- Screens an opening in an upright bulkhead, so that dust and splashes from the wet side don't drift into the electronics.
- Datum: x from the opening's middle, z from the bench, y from the bulkhead's front face towards the user.
- Opening: 62 mm wide, z 169 to 222. A fixed arm, 60 wide, passes through its bottom, from z 170 to 176.
- Bulkhead: flat sheet, top edge at z 245.
- A removable metal channel, 56 mm wide and up to z 239.5, ends 3.5 mm in front of the bulkhead. It lifts straight up for service and must not drag on anything.
- A 3.5 mm cable crosses at x 0, z 210. It is threaded with its plug on, 13.8 x 4.5 mm.
- 200 a year.

The opening is there for an arm and one cable; everything else in it should be closed. A sheet of self-adhesive foam does that and gives way if the cable or the channel touches it. It is laser-cut flat.

It measures 64 x 66 mm. That laps the opening by 1 mm at each side and by 20.5 mm above, where most of the adhesive holds. The lower edge is at z 176.5, half a millimetre over the arm.

The slot for the cable is 18 x 6 mm, sized for the plug and not for the cable, so that the lead can be changed without peeling the foam off.

The thickness is 3 mm against a 3.5 mm gap. The channel therefore lifts out without dragging, but the foam is not squeezed. This is a screen with a narrow gap, not a tight seal, and the slot round the cable stays partly open too, and the 1 mm beside and under the arm and the half millimetre over it wholly.

CAD program (FreeCAD, mm):

```python
"""Bridge gasket. Here y runs away from the user, so the foam lies at y -3 to 0."""

import FreeCAD as App
import Part
from FreeCAD import Vector

CAN_Z = 176
CAN_TOP = 237.5
ARM_W = 60
CAN_LEAD_Z = 210
CAN_PLUG_D = 16


def slot(width, height, z, y0, y1):
    """A slot along x, centred on x = 0 at height z, cut from y0 to y1."""
    r = height / 2
    x = width / 2 - r
    outline = Part.Wire([
        Part.LineSegment(Vector(-x, y0, z - r), Vector(x, y0, z - r)).toShape(),
        Part.Arc(Vector(x, y0, z - r), Vector(x + r, y0, z), Vector(x, y0, z + r)).toShape(),
        Part.LineSegment(Vector(x, y0, z + r), Vector(-x, y0, z + r)).toShape(),
        Part.Arc(Vector(-x, y0, z + r), Vector(-x - r, y0, z), Vector(-x, y0, z - r)).toShape(),
    ])
    return Part.Face(outline).extrude(Vector(0, y1 - y0, 0))


gasket = Part.makeBox(ARM_W + 4, 3, CAN_TOP + 5 - (CAN_Z + 0.5),
                      Vector(-ARM_W / 2 - 2, -3, CAN_Z + 0.5))
corners = [e for e in gasket.Edges if abs(e.BoundBox.YLength - 3) < 0.01]
gasket = gasket.makeFillet(2, corners)
gasket = gasket.cut(slot(CAN_PLUG_D + 2, 6, CAN_LEAD_Z, -4, 1))  # the lead's plug passes

result = gasket
Part.show(result)
```
